- Closes a box, open below, behind the hinged lid of an oil bottle. A steel weight lies in the box; its pull moves the lid. The cover also gives the lock something to hold.
- Datum: bottle axis, +y front, x to the right seen from behind; the box's mouth is at z = 38.8.
- Box (PP): 22.6 mm wide outside and 20 inside; front wall from y = -11.5 to -12.8; curved back wall, radius 30.4 outside and 28.5 inside.
- Weight: 12 mm round, 18 long, along x at y = -19.3, z = 44.9.
- Lock finger: its top is near z = 32. Locked, it stands in front of y = -20.8, from x = -0.5 to the right. Unlocked, its tip is at x = 1 and must be passed freely as the lid swings forward.
- Lock load: about 4 N. Washed at 70 °C; water must stay out.
- 200,000 a year, no glue.

Keeping water off the weight calls for a closed seam, so the cover is PP like the box and is shear-welded into it. A spigot 2 mm high, 0.25 tight across and tapered as a lead-in, makes the joint. A round hollow in the spigot cradles the weight, so it can't roll.

The plate is 1.8 mm thick, and its rear edge is bevelled inward by 0.7.

Under it hangs the catch, down to z = 30.5, so it overlaps the finger by more than 1 mm in height. It is 3 mm wide, from x = -2.7 to 0.3. That puts 0.8 mm of its width behind the locked finger's face, and lets it pass the unlocked tip with 0.7 to spare. Its front face stands at y = -20.8. A gusset braces it to the plate, starting at z = 33, above the finger.

The mould parts at the welding face, and the gate is on the front edge, hidden inside the head.

CAD program (FreeCAD, mm):

```python
"""Weight cover."""

from math import radians, tan
import FreeCAD as App
import Part
from FreeCAD import Vector

DRAFT = 1
WELD = 0.25
HEAD_R = 35
TAPER = 6.7
LID_T = 1.9
BOX_W, BOX_Z, COVER_T = 22.6, 38.8, 1.8
BOX_Y, BOX_WALL, WEIGHT_D, WEIGHT_L, WEIGHT_Y, WEIGHT_Z = -11.5, 1.3, 12, 18, -19.3, 44.9
FINGER_DEPTH = 10.5
CATCH_X, CATCH_Z, CATCH_W, CATCH_L, GUSSET = -1.2, 30.5, 3, 3.5, 3


def slope(angle):
    return tan(radians(angle))


def head_r(z):
    """Outer radius of shell and lid."""
    return HEAD_R - z * slope(TAPER)


def box_prism(inset, draft, z0=BOX_Z, height=35):
    """The plan of the lid's weight box, drafted upward."""
    x = BOX_W / 2 - inset
    near = inset - BOX_Y
    far = near + 30
    d = height * slope(draft)
    # a wedge narrows along y, so it is turned upright
    wedge = Part.makeWedge(
        -x, z0, near, near + d, -x + d,
        x, z0 + height, far, far - d, x - d,
    )
    return wedge.rotated(Vector(0, 0, 0), Vector(1, 0, 0), 90)


def rectangle(width, length, center):
    """A horizontal rectangular wire."""
    x, y = width / 2, length / 2
    corners = [(-x, -y), (x, -y), (x, y), (-x, y), (-x, -y)]
    return Part.makePolygon([center + Vector(a, b, 0) for a, b in corners])


bottom, face = BOX_Z - COVER_T, FINGER_DEPTH - head_r(CATCH_Z) + 0.1
cover = Part.makeCone(
    head_r(BOX_Z) - 0.7, head_r(BOX_Z), COVER_T, Vector(0, 0, bottom)
).common(box_prism(0, 0, bottom))

# a tapered spigot that is shear-welded in the box and cradles the weight
weight = Part.makeCylinder(
    WEIGHT_D / 2 + 0.05,
    WEIGHT_L + 0.4,
    Vector(-(WEIGHT_L + 0.4) / 2, WEIGHT_Y, WEIGHT_Z),
    Vector(1, 0, 0),
)
spigot = (
    Part.makeCone(
        head_r(BOX_Z) - LID_T + WELD / 2,
        head_r(BOX_Z + 2) - LID_T - 0.05,
        2,
        Vector(0, 0, BOX_Z),
    )
    .common(box_prism(BOX_WALL - WELD / 2, 6, height=2))
    .cut(weight)
)

# the catch that the bolt holds, with a gusset above the bolt's finger
finger_space = Part.Face(Part.makePolygon([
    Vector(-BOX_W, face, CATCH_Z),
    Vector(-BOX_W, face + 0.05, CATCH_Z + 2.5),
    Vector(-BOX_W, face + GUSSET, bottom),
    Vector(-BOX_W, 0, bottom),
    Vector(-BOX_W, 0, CATCH_Z),
    Vector(-BOX_W, face, CATCH_Z),
])).extrude(Vector(2 * BOX_W, 0, 0))
catch_h = bottom - CATCH_Z
spread = 2 * catch_h * slope(DRAFT)
catch_y = face + (GUSSET - CATCH_L) / 2
catch = Part.makeLoft([
    rectangle(CATCH_W, CATCH_L + GUSSET, Vector(CATCH_X, catch_y, CATCH_Z)),
    rectangle(CATCH_W + spread, CATCH_L + GUSSET + spread, Vector(CATCH_X, catch_y, bottom)),
], True).cut(finger_space)

result = cover.fuse([spigot, catch]).removeSplitter()
Part.show(result)
```
